The timing link of a log grapple turns on a 25 mm pin. Something on the outermost lug must stop that pin from sliding out or turning.

Needs, with distances from the lug's outer face:

- The pin passes through and ends 30 mm out.
- It has a 6 mm cross hole, 7 mm out and 7 mm to one side of its axis. A grease way of 5 mm runs along the axis.
- A 6 × 40 mm spring pin is the locking piece.
- The greased link can try to turn the pin with 95 N m. Along the pin, allow 2 kN.
- Nothing else stands within 28 mm of the pin's axis.
- The lug is 6 mm wear steel plate of 450 HB, which may be warmed to 175 °C at most for welding. Dealers must be able to free the pin with a hammer and drift.
- One per grapple, 300 a year.

A plain collar on the lug does this with one cross hole. It is turned from S355, which welds well to the warmed lug, and its bore is finished to 25 mm afterwards.

The length is 14 mm, so the cross hole at 7 mm sits in the middle with 4 mm of steel on each side. The hole runs right through, so the spring pin can be driven out from either end. It passes 7 mm off the axis and clears the grease way by 1.5 mm.

The outside is 40 mm, which leaves a 7.5 mm wall and keeps well inside the 28 mm radius. The spring pin crosses the link pin's surface at two places, about 10.4 mm each side of the middle. There 95 N m makes some 4.6 kN at each. All four edges are broken by 0.5 mm.

CAD program (FreeCAD, mm):

```python
"""Pin keeper."""

import FreeCAD as App
import Part
from FreeCAD import Vector

EDGE = 0.5  # lead-in chamfer
PIN_D = 25
KEEPER_D, KEEPER_L, KEEPER_PIN = 40, 14, 6


def sleeve(bore, outside, start, end, edge=EDGE):
    """Ring with all four edges broken."""
    base = Vector(0, 0, start)
    ring = Part.makeCylinder(outside / 2, end - start, base).cut(Part.makeCylinder(bore / 2, end - start, base))
    return ring.makeChamfer(edge, [e for e in ring.Edges if isinstance(e.Curve, Part.Circle)])


KEEPER_OFF = 7  # the spring pin passes beside the grease way
KEEPER_HOLE = Part.makeCylinder(KEEPER_PIN / 2, KEEPER_D, Vector(KEEPER_OFF, KEEPER_D / 2, KEEPER_L / 2), Vector(0, -1, 0))

result = sleeve(PIN_D, KEEPER_D, 0, KEEPER_L).cut(KEEPER_HOLE)
Part.show(result)
```
